- A standing axle on which a 210 mm pressure roller turns; a fitter tilts it by up to 1.2° to true the roller.
- Datum: the roller's middle.
- Far end: a cheek with a 16 mm reamed hole, from 110 to 120 mm. The axle must tilt in it without shake.
- Near end: a cheek with an upright slot, 14 mm wide, from 110 to 120 mm. Beyond it, at 126 mm, two M6 screws clamp the axle from above and below.
- Bearings: 20 mm bore, 14 mm wide, from 87 to 101 mm on each side. A 4 mm spacer and a 1.2 mm circlip follow. The two must never clamp each other.
- The roller's bore is 30 mm.
- Worst thrust: 3,740 N at the roller's end, square to the slot.
- 200 a year; splashed, re-oiled.

With the thrust at 105 mm, the near cheek takes 3,740 × 220 / 230 = 3,580 N. At the bearing, 21 mm inside it, that is 75 N m, or 96 MPa in a 20 mm section, comfortable for C45.

Between the bearings the axle is 26 mm thick. That makes shoulders for the inner rings and clears the roller's bore by 2 mm. Shoulders and circlip grooves leave 0.25 mm on each side of a ring, so the bearings cannot clamp each other.

The far pivot is barrelled to a 50 mm radius and is 15.95 mm at its widest, so it tilts with only 0.05 mm of play. The near end has flats 13.9 mm apart, which carry the thrust on the slot's side. It runs on to 130 mm, so the screws meet its round top and bottom.

Both ends are turned and the flats milled. The near tip is hardened against the screws, and both bearing seats are ground in one holding.

The model, in build123d:

```python
"""Axle. The end with the flats points to +z; the pivot is at the other."""

import math
from build123d import *

LEAD_IN = 0.5
FORK_W = 240
FORK_T = 10
SLOT_W = 14
PIVOT_D, PIVOT_PLAY, PIVOT_CROWN_R = 16, 0.05, 50  # barrelled, so that the axle tilts in the far cheek without shake
ROLLER_L = 210
BEARING_W = 14
BEARING_SUNK = 4
BEARING_FLOAT = 0.25  # on each side of an inner ring, so that the two bearings never clamp each other
AXLE_D, AXLE_OUT, AXLE_EDGE = 20, 10, 1
AXLE_BODY_D, AXLE_FLAT_PLAY, AXLE_END_PLAY, AXLE_FIT = 26, 0.1, 0.5, 0.01
SPACER_L = 4
CIRCLIP_GROOVE_D = 19
CIRCLIP_GROOVE_W = 1.3
CHEEK_Y = (FORK_W - FORK_T) / 2
AXLE_SHOULDER = FORK_W / 2 - FORK_T - AXLE_END_PLAY
BEARING_Y = ROLLER_L / 2 - BEARING_SUNK - BEARING_W
AXLE_BODY_Y = BEARING_Y - BEARING_FLOAT
CIRCLIP_Y = BEARING_Y + BEARING_W + SPACER_L + BEARING_FLOAT
SIDES = (-1, 1)
UP = (Align.CENTER, Align.CENTER, Align.MIN)


def half_section(*points):
    """Half of a round piece's section, as (diameter, z)."""
    with BuildSketch(Plane.XZ) as section:
        with BuildLine():
            Polyline([(d / 2, z) for d, z in points], close=True)
        make_face()
    return section.sketch


def groove(root, outside, at, width):
    """The ring that a groove takes out, from z = at up."""
    with BuildPart() as ring:
        with BuildSketch(Plane.XY.offset(at)):
            Circle(outside / 2)
            Circle(root / 2, mode=Mode.SUBTRACT)
        extrude(amount=width)
    return ring.part


def pivot_d(z):
    """The barrelled pivot's diameter there; it is largest midway in the far cheek."""
    return PIVOT_D - PIVOT_PLAY - 2 * (PIVOT_CROWN_R - math.sqrt(PIVOT_CROWN_R**2 - (z + CHEEK_Y) ** 2))


d, near, far = AXLE_D - AXLE_FIT, FORK_W / 2 + AXLE_OUT, -FORK_W / 2
crown = [(pivot_d(z) / 2, z) for z in (far + AXLE_EDGE, -CHEEK_Y, -AXLE_SHOULDER)]
with BuildPart() as axle:
    revolve(half_section((0, -AXLE_SHOULDER), (d - 2 * LEAD_IN, -AXLE_SHOULDER), (d, LEAD_IN - AXLE_SHOULDER), (d, near - AXLE_EDGE), (d - 2 * AXLE_EDGE, near), (0, near)), Axis.Z)
    with BuildSketch(Plane.XZ):  # the pivot
        with BuildLine():
            ThreePointArc(*crown)
            Polyline(crown[-1], (0, -AXLE_SHOULDER), (0, far), (crown[0][0] - AXLE_EDGE, far), crown[0])
        make_face()
    revolve(axis=Axis.Z)
    Cylinder(AXLE_BODY_D / 2, 2 * AXLE_BODY_Y)
    for at in (CIRCLIP_Y, -CIRCLIP_Y - CIRCLIP_GROOVE_W):
        add(groove(CIRCLIP_GROOVE_D, AXLE_D, at, CIRCLIP_GROOVE_W), mode=Mode.SUBTRACT)
    with Locations(*[(s * (SLOT_W - AXLE_FLAT_PLAY + AXLE_D) / 2, 0, AXLE_SHOULDER) for s in SIDES]):
        Box(AXLE_D, AXLE_D, near - AXLE_SHOULDER, align=UP, mode=Mode.SUBTRACT)

result = axle.part
```
